Rubber flaps hang at the front and rear of a mower's deck to stop thrown grass and small stones. This part clamps their upper edge evenly to the deck's end wall.

Measure from the middle of the screw line. The wall has eleven M6 threads at 52 mm pitch, the outermost 260 mm from the middle. It is 539 mm wide and reaches from 18 mm below the line to 17 mm above it; the top 8 mm curve away. The flaps are 4 mm thick, lie side by side over 537 mm, and end 15 mm above the line. The button heads of the screws are 10.5 mm across. Grass and stones tug at the flaps, and everything gets wet. A mower has two such clamps, so 1,200 are needed a year.

Screws alone would pinch the rubber at eleven points and let it gape between them. A flat bar of S235, 3 mm thick and 30 mm high, spreads the clamping over each 52 mm gap and covers the flaps from their top edge to 15 mm below the screws.

It is 534 mm long, which keeps it 2.5 mm inside the wall's width at each end and leaves 3.7 mm of steel outside the last holes. The eleven holes are 6.6 mm, enough play for M6 threads along a row of 520 mm. The lower corners are rounded to 9 mm and the upper ones to 2 mm. A flat laser-cut blank needs no die and no bending. It is painted all over, since bare S235 would rust in the wet.

The part in build123d (millimetres):

```python
"""Skirt strip."""

from build123d import *

SKIRT_W = 534
STRIP_H = 30
STRIP_T = 3
SKIRT_SCREWS = [52 * (k - 5) for k in range(11)]
CLEAR = {3: 3.4, 4: 4.5, 5: 5.5, 6: 6.6, 8: 9, 10: 11}  # clearance holes
CUT = Mode.SUBTRACT

with BuildPart() as strip:
    with BuildSketch() as outline:
        Rectangle(SKIRT_W, STRIP_H)
        fillet(outline.vertices().group_by(Axis.Y)[0], 9)
        fillet(outline.vertices().group_by(Axis.Y)[-1], 2)
        with Locations(*[(x, 0) for x in SKIRT_SCREWS]):
            Circle(CLEAR[6] / 2, mode=CUT)
    extrude(amount=STRIP_T)

result = strip.part
```
